- Holds the motor inside a robot arm's joint, between gear and brake; 150 a year.
- Datum: the face against the gear's brim, z toward the brake, mm.
- Housing: a 110 bore centres the case; a shelf at z = 5 stops it. Beyond the shelf only a 92 bore is free. Twelve M4 screws on a 102 circle (first at 15°) pass through into the shelf.
- Shaft seal: 42 outside, 6 wide, on a 30 shaft, fitted from the gear's side to keep its grease out.
- Stator: 85 outside, z = 12 to 35, windings 4 longer at each end; 4.8 N m peak. It needs to shed heat.
- Brake plate: steel, its flange 91 across, seated at z = 48.5, with a plug 85 across reaching back to z = 40.5. M3 threads can go anywhere in it. It pulls with up to 204 N.

An 85 mm stator has to pass a 92 mm bore, which leaves 3.5 mm a side for wall and clearance together. I make the case 91 mm outside and 85.06 inside: a 3 mm wall, 0.5 mm of air, and a thin film of adhesive round the stator. It is turned from 6061-T6, which leads the heat out to the flange.

A 3 mm wall cannot take M3 threads in its end. So three countersunk holes pass radially through it, 4.5 mm from the end, into the brake plate's plug. Each screw bears 204 / 3 = 68 N.

The flange is 5 mm thick and is clamped between brim and shelf by the joint's own twelve screws. The floor behind the seal ends at z = 7.5, 0.5 mm short of the windings. A lip 1.5 mm thick stops the seal, and a step at z = 12 sets the stator's depth.

CAD program (CadQuery, mm):

```python
"""Large motor case. The face against the gear's brim, the brief's z = 0, lies at z = 47 here. The brake plate's screws pass through a thin wall into the plate's pilot, or go into the end of a thick one."""

import math
import cadquery as cq

CLEAR = {2: 2.4, 2.5: 2.9, 3: 3.4, 4: 4.5, 5: 5.5, 6: 6.6, 8: 9.0}
SUNK = 2.24
SLIP = 0.04
GLUE = 0.06
LEAD = 0.4  # lead-in chamfer

screw, brim_screws = 4, 12
bearing, bearing_circle = 110, 102
brim_z, brim_h = 43, 4
case_flange, case_d, case_end = 5, 91, 95.5
shaft, seal, width = 30, 42, 6
stator, stator_z = 85, 59
PLATE_SCREW_EDGE = 4.5

case_z = brim_z + brim_h
shelf_z = case_z + case_flange


def polar(radius, angle, z):
    return (radius * math.cos(math.radians(angle)), radius * math.sin(math.radians(angle)), z)


rim, seat, lip = (bearing - 3 * SLIP) / 2, (stator + GLUE) / 2, case_z + width
case = (
    cq.Workplane("XZ")
    .polyline([
        (seal / 2 + LEAD, case_z), (rim, case_z), (rim, shelf_z - 0.6), (rim - 0.6, shelf_z),
        (case_d / 2, shelf_z), (case_d / 2, case_end - LEAD), (case_d / 2 - LEAD, case_end),
        (seat + LEAD, case_end), (seat, case_end - LEAD), (seat, stator_z), (seat - 1.2, stator_z),
        (seat - 1.2, lip + 1.5), (shaft / 2 + 2, lip + 1.5), (shaft / 2 + 2, lip),
        (seal / 2, lip), (seal / 2, case_z + LEAD),
    ])
    .close()
    .revolve(360, (0, 0), (0, 1))
)

brim_holes = (
    cq.Workplane("XY", origin=(0, 0, case_z))
    .polarArray(bearing_circle / 2, 180 / brim_screws, 360, brim_screws)
    .circle(CLEAR[screw] / 2)
    .extrude(case_flange)
)
case = case.cut(brim_holes)

# Where each radial screw of the brake plate passes the case's outside
for angle in range(0, 360, 120):
    plane = cq.Plane(
        origin=polar(case_d / 2, angle, case_end - PLATE_SCREW_EDGE),
        xDir=(0, 0, 1),
        normal=polar(1, angle, 0),
    )
    case = (
        case.copyWorkplane(cq.Workplane(plane))
        .pushPoints([(0, 0)])
        .cskHole(CLEAR[3], 3 * SUNK, 90, depth=(case_d - stator) / 2 + 0.2)
    )

result = case
```
